Please close the back of a robot hand's palm, where nylon strips slide, and tie the palm frame's two side flanges together.

From the hand's centre line, the knuckle plane and the forearm's face (X to the thumb, Y to the palm, Z up), the flanges' outer faces have M2 threads at:
- left: (-35.5, 13.1) at Z 48.5 and 53.5, the face turned 9° so that it spreads towards the palm;
- right: (34.7, 14.2, 51.4) and (33.3, 13.1, 47), facing (0.92, -0.32, -0.21). The thumb's flat leg is screwed on over your part here, with the same two screws. Towards the palm it stays flat for 3.1 mm past the screws' line, then folds in as a rib.

Finger brackets reach back to Y -2.7, and the heels of the finger links swing back to Y -3.5 as the hand closes. Below, a swinging crossbar and its strip clamp stand up to Z 40.5 at the back when the hand is open; the crossbar's outer face is at Y -6. The thumb may be knocked with 15 N. It's the side people see. 600 a year.

A cover that also ties two flanges wants a flat face with a tab at each end, so it is one piece of 5052, laser-cut and bent twice. The frame behind it carries the fingers, and 1 mm is enough here.

The outer face lies at Y -6, flush with the crossbar. That leaves 2.3 mm between the inner face and the finger brackets, and 1.5 mm to the heels of the closed fingers. The lower edge is at Z 42, just above the open crossbar.

The left tab spreads by 9° and the right one takes the compound angle of the thumb's seat, so both lie flat on their flanges. The right tab is clamped between flange and thumb leg and needs no screws of its own. All four holes are 2.4 mm for M2, because two bends lie between the pairs and their errors add up.

The face has a pointed slot of 30.5 x 3.8 mm, the left tab a window, and each bend two short slots.

CAD program (CadQuery, mm):

```python
"""Back plate."""

import math

import cadquery as cq

COVER = 1
THIN = 1.2
CORNER = 0.8
BEND_SLOT = 1.5  # width of the slots cut across the bends
ACROSS_BENDS = 2.4  # clearance for M2 where bends lie between the holes
CHEEK_FRONT = 3
WEB_IN = CHEEK_FRONT + THIN
THUMB_ROOT = (39, 21.1, 75.3)  # the thumb's root pivot, from which the seat of its leg is worked out
THUMB_TILT, THUMB_LEAN, THUMB_TURN = 15, 17, 15
LEG_SCREWS = [(0.4, -25), (0.4, -29.8)]
FRONT = -6
BACK_LEFT, LEFT_FLARE = -33.8, 9
BACK_TOP = [(18.5, 65.5), (0, 69), (-24, 64.5)]
BACK_BOTTOM = [(-26, 42), (18.5, 42), (23, 45.5)]
LEFT_TAB, RIGHT_TAB = (45.5, 59), (46.5, 54.5)
LEFT_BEND_SLOTS, RIGHT_BEND_SLOTS = (52.5, 56.5), (48.5, 52.5)
SLOT_AT, SLOT_LENGTH, SLOT_WIDTH, SLOT_POINT = (-3.2, 52.7), 31.5, 3.8, 2.5
LEFT_TAB_LENGTH, LEFT_TAB_DROP = (20.5, 20.5), (0.5, 2.5)  # at its lower and upper edge
RIGHT_TAB_LENGTH, RIGHT_TAB_DROP = (20.2, 23.6), (1.2, -1.8)  # its end runs along the thumb's rib
LEFT_WINDOW_AT, LEFT_WINDOW = (8.3, 51.6), (11.5, 9)  # along the tab, and height
LEFT_SCREWS = [(17.2, 48.5), (17.2, 53.5)]  # along the tab, and height
THUMB_BASE = (
    cq.Location(THUMB_ROOT)
    * cq.Location((0, 0, 0), (1, 0, 0), -THUMB_TILT)
    * cq.Location((0, 0, 0), (0, 1, 0), THUMB_LEAN)
    * cq.Location((0, 0, 0), (0, 0, 1), 90 - THUMB_TURN)
)
TO_BACK = cq.Location((0, 0, 0), (1, 0, 0), 90)
TO_LEFT = cq.Location((0, 0, 0), (0, 1, 0), -90)
LEFT_ROOT = cq.Location((BACK_LEFT, FRONT + 2 * COVER, 0), (0, 0, 1), LEFT_FLARE)
# outsides of the back plate's tabs; the left one has x up and y along the tab
LEFT_FACE = cq.Plane(LEFT_ROOT * TO_LEFT)
RIGHT_FACE = cq.Plane(THUMB_BASE * cq.Location((0, -WEB_IN, 0)) * TO_BACK)


def sheet(points):
    """A flat piece of sheet in the back plate's plane, with its corners at the given x and z."""
    return cq.Workplane("XZ", origin=(0, FRONT, 0)).polyline(points).close().extrude(-COVER)


def flange_root(side, heights):
    """x and z of the ends of the bend that leads from the back plate into the plane side."""
    normal, radius = side.zDir, 2 * COVER
    ends = [(-(radius + normal.dot(cq.Vector(0, FRONT + radius, z) - side.origin)) / normal.x, z) for z in heights]
    return ends if normal.x > 0 else ends[::-1]


def flange(side, heights, lengths, drops, slots):
    """A bend and its flange, whose lower and upper edges have the lengths and fall by the drops.
    Slots cross the bend at the heights given."""
    start, end = (cq.Vector(x, FRONT, z) for x, z in flange_root(side, heights))
    along = (end - start).normalized()
    out = along.cross(cq.Vector(0, -1, 0))
    angle = math.degrees(side.zDir.getAngle(cq.Vector(0, -1, 0)))

    breaks = sorted((z - start.z) / along.z + edge * BEND_SLOT / 2 for z in slots for edge in (-1, 1))
    ends = [0, *breaks, (end - start).Length]
    section = cq.Workplane(cq.Plane(start, along, out * -1))
    for a, b in zip(ends[::2], ends[1::2]):
        section = section.moveTo(a, 0).rect(b - a, COVER, centered=False)
    bend = section.revolve(angle, (0, 2 * COVER), (1, 2 * COVER))

    edges = list(zip(lengths, drops))[:: 1 if start.z < end.z else -1]
    corners = [
        point + out * length - cq.Vector(0, 0, drop) for point, (length, drop) in zip((start, end), edges)
    ]
    axis = start + cq.Vector(0, 2 * COVER, 0)
    tab = (
        sheet([(p.x, p.z) for p in (start, *corners, end)])
        .edges("|Y")
        .filter(lambda e: (e.Center() - start).dot(out) > 1)
        .fillet(2)
        .rotate(axis.toTuple(), (axis + along).toTuple(), angle)
    )
    return bend.union(tab)


left, right = flange_root(LEFT_FACE, LEFT_TAB), flange_root(RIGHT_FACE, RIGHT_TAB)
plate = (
    sheet([right[1], *BACK_TOP, left[0], left[1], *BACK_BOTTOM, right[0]])
    .edges("|Y")
    .filter(lambda e: left[0][0] + 1 < e.Center().x < right[0][0] - 1)  # the ends of the bends stay sharp
    .fillet(3)
)

x, z = SLOT_LENGTH / 2, SLOT_WIDTH / 2
slot = (
    cq.Workplane("XZ", origin=(SLOT_AT[0], FRONT, SLOT_AT[1]))
    .polyline([(x, 0), (x - SLOT_POINT, z), (SLOT_POINT - x, z), (-x, 0), (SLOT_POINT - x, -z), (x - SLOT_POINT, -z)])
    .close()
    .extrude(-COVER)
    .edges("|Y")
    .fillet(CORNER)
)
plate = plate.cut(slot)

plate = plate.union(flange(LEFT_FACE, LEFT_TAB, LEFT_TAB_LENGTH, LEFT_TAB_DROP, LEFT_BEND_SLOTS))
plate = plate.union(flange(RIGHT_FACE, RIGHT_TAB, RIGHT_TAB_LENGTH, RIGHT_TAB_DROP, RIGHT_BEND_SLOTS))

left_screws = [(height, distance) for distance, height in LEFT_SCREWS]
for side, screws in ((LEFT_FACE, left_screws), (RIGHT_FACE, LEG_SCREWS)):
    plate = plate.cut(cq.Workplane(side).pushPoints(screws).circle(ACROSS_BENDS / 2).extrude(-2 * COVER))

window = cq.Workplane(LEFT_FACE).center(*LEFT_WINDOW_AT[::-1]).slot2D(*LEFT_WINDOW, 90).extrude(-COVER)
plate = plate.cut(window)

result = plate
```
